A walking robot's leg hangs on the end of a short shaft, which a gear swings through ±20°. Six shafts are needed a year.

Positions are in mm along the axis, outboard positive.
- Outer bearing: 8 mm bore, from 1 to 6. Inner bearing: 6 mm bore, from -36 to -31, held by a circlip behind it.
- Gear hub: 8 mm bore, from 6 to 22.8, driven by a parallel key 2 x 2 x 14 centred at 15. The gear on it ends at 25 and needs a circlip there.
- Leg clamp: 8 mm bore, from 30 outward, with a 3 mm cross pin at 36. The leg's mast begins at 43.
- Potentiometer: 4 mm bore with a flat 1.5 from the axis, from -38.5 to -45.
- With the leg upright, the key and the flat face down, and the cross pin lies level.
- Loads: 6 N m of torque, 424 N from the teeth at 16, and 40 N from the leg at 48.
- Low mass.

Bending is worst at the outer bearing: 424 N at 12.5 mm and 40 N at 44.5 make up to 7.1 N m, or about 140 MPa in an 8 mm shaft. Just behind it the shaft is 7.6 mm, and the 6.4 N m left there make about 150 MPa. 7075-T6 bears that at a third of steel's mass. I turn the shaft from bar, mill the key's seat and the flat, and anodise it black, with the bearing journals masked to keep their size.

It steps down toward the back: 8 mm for bearing, hub and clamp, 7.6 between the bearings, 6 at the inner bearing and 4 at the potentiometer. Each bearing thus slides freely until it meets its own journal.

Grooves take the circlips behind the inner bearing and at the gear's end. The key's seat is 1.2 mm deep. A 3 mm cross hole at 36 lets a pin carry the leg's torque, so the clamp need not do it by grip. The shaft ends at 42.5, half a millimetre short of the mast.

CAD program (CadQuery, mm):

```python
"""Hip shaft. z = 0 lies 1 mm behind the outer bearing, and +Z points outboard, as in the brief. The shaft steps down from there, so each bearing meets only its own journal; the stub turns the potentiometer."""

import cadquery as cq

LEG_Y = -234
LEAD_IN = 0.3
HIP_GEAR_W = 18
MOTOR_SHAFT_D = 4
MOTOR_FLAT = 1.5
PLATE_T = 6
HIP_OUTER_Y, HIP_INNER_Y = -186, -156
BACK_BEARING = (6, 13, 5)
HIP_GEAR_GAP = 1
HIP_GEAR_END = PLATE_T + HIP_GEAR_GAP + HIP_GEAR_W
HIP_SHAFT_D = 8
HIP_SHANK_D = 7.6
HIP_SHAFT_END = 42.5
HIP_STUB_L = 7
HIP_BACK = HIP_OUTER_Y - HIP_INNER_Y - PLATE_T
HIP_SHAFT_BACK, HIP_SHANK_BACK = HIP_BACK - 2, HIP_BACK + PLATE_T
KEY_W = 2
KEY_L = 14
KEY_DEPTH = 1.2
KEY_AT = 15
BACK_CLIP = (5.7, 0.8)
HIP_CLIP = (7.6, 0.9)
CLAMP_PIN_Y = 12
CLAMP_PIN_D = 3


def turned(*points):
    """A piece that is turned about Z from its half section (radius, z)."""
    return cq.Workplane("XZ").polyline(points).close().revolve(360, (0, 0), (0, 1))


HIP_PIN_Z = HIP_OUTER_Y - LEG_Y - CLAMP_PIN_Y

r, shank, back, stub, tip = HIP_SHAFT_D / 2, HIP_SHANK_D / 2, BACK_BEARING[0] / 2, MOTOR_SHAFT_D / 2, HIP_SHAFT_BACK - HIP_STUB_L
groove = lambda rim, clip, z: ((rim, z), (clip[0] / 2, z), (clip[0] / 2, z + clip[1]), (rim, z + clip[1]))
shaft = turned((0, tip), (stub - LEAD_IN, tip), (stub, tip + LEAD_IN), (stub, HIP_SHAFT_BACK), (back - LEAD_IN, HIP_SHAFT_BACK), (back, HIP_SHAFT_BACK + LEAD_IN),
               *groove(back, BACK_CLIP, HIP_BACK - BACK_CLIP[1]), (back, HIP_SHANK_BACK), (shank, HIP_SHANK_BACK + shank - back), (shank, 0), (r, 0.5),
               *groove(r, HIP_CLIP, HIP_GEAR_END), (r, HIP_SHAFT_END - 0.5), (r - 0.5, HIP_SHAFT_END), (0, HIP_SHAFT_END))
flat = (
    cq.Workplane("XY")
    .box(stub, 2 * stub, HIP_STUB_L, centered=(False, True, False))
    .translate((MOTOR_FLAT, 0, tip - 0.5))
)
keyway = (
    cq.Workplane("YZ")
    .workplane(offset=r - KEY_DEPTH)
    .center(0, KEY_AT)
    .slot2D(KEY_L, KEY_W, 90)
    .extrude(KEY_W)
)
pin_hole = cq.Workplane("XZ").center(0, HIP_PIN_Z).circle(CLAMP_PIN_D / 2).extrude(HIP_SHAFT_D, both=True)

result = shaft.cut(flat).cut(keyway).cut(pin_hole)
```
